One pin joins a lift actuator's rod to the aluminium fork that it moves. The fork is 40 wide over its cheeks, with a 20.5 gap and 10 mm bores. The rod's eye is 20 wide with a 10.1 bore. The joint turns slowly through part of a circle at each lift, and the actuator pushes on it with up to 3,000 N when the vehicle tows at its limit.

The pin has to go in from one side, stay put under vibration and come out again when the actuator is changed, with only hand tools. Dry indoor use, 100 a year.

The bores fix the diameter at just under 10, so the question is whether 10 mm is strong enough. In double shear 3,000 N give 3,000 / (2 × 78) = 19 MPa. Bending across the eye is worse, about 15 N m on 97 mm³, or 160 MPa. Quenched and tempered 42CrMo4 carries that several times over and wears slowly.

I turn the pin at 9.95, so it slides in by hand. A head 14 across and 2 thick stops it on one side. On the other an 8 mm groove, 1.05 wide, takes a standard E-clip, which a screwdriver pushes off. The groove starts 40.4 from the head, so the fork keeps 0.4 of end play and is never pinched. Another 2 mm of pin beyond the groove backs the clip, and the tip is chamfered to find the eye.

The part in CadQuery (millimetres):

```python
"""Fork pin."""

import cadquery as cq

LEAD_IN = 0.5
PIN_D, PIN_PLAY, PIN_HEAD, PIN_GROOVE, PIN_END = 10, 0.05, (14, 2), (8, 1.05), 2  # DIN 6799 clip 8
FORK_W = 40
GRIPS = {"fork": FORK_W + 0.4}


def pin_section(grip):
    """A headed pin, with the underside of its head at z = 0."""
    r, end, c = (PIN_D - PIN_PLAY) / 2, grip + PIN_GROOVE[1] + PIN_END, LEAD_IN
    return [
        (0, -PIN_HEAD[1]),
        (PIN_HEAD[0] / 2, -PIN_HEAD[1]),
        (PIN_HEAD[0] / 2, 0),
        (r, 0),
        (r, grip),
        (PIN_GROOVE[0] / 2, grip),
        (PIN_GROOVE[0] / 2, grip + PIN_GROOVE[1]),
        (r, grip + PIN_GROOVE[1]),
        (r, end - c),
        (r - c, end),
        (0, end),
    ]


grip = GRIPS["fork"]

pin = cq.Workplane("XZ").polyline(pin_section(grip)).close().revolve(360, (0, 0), (0, 1))

result = pin
```
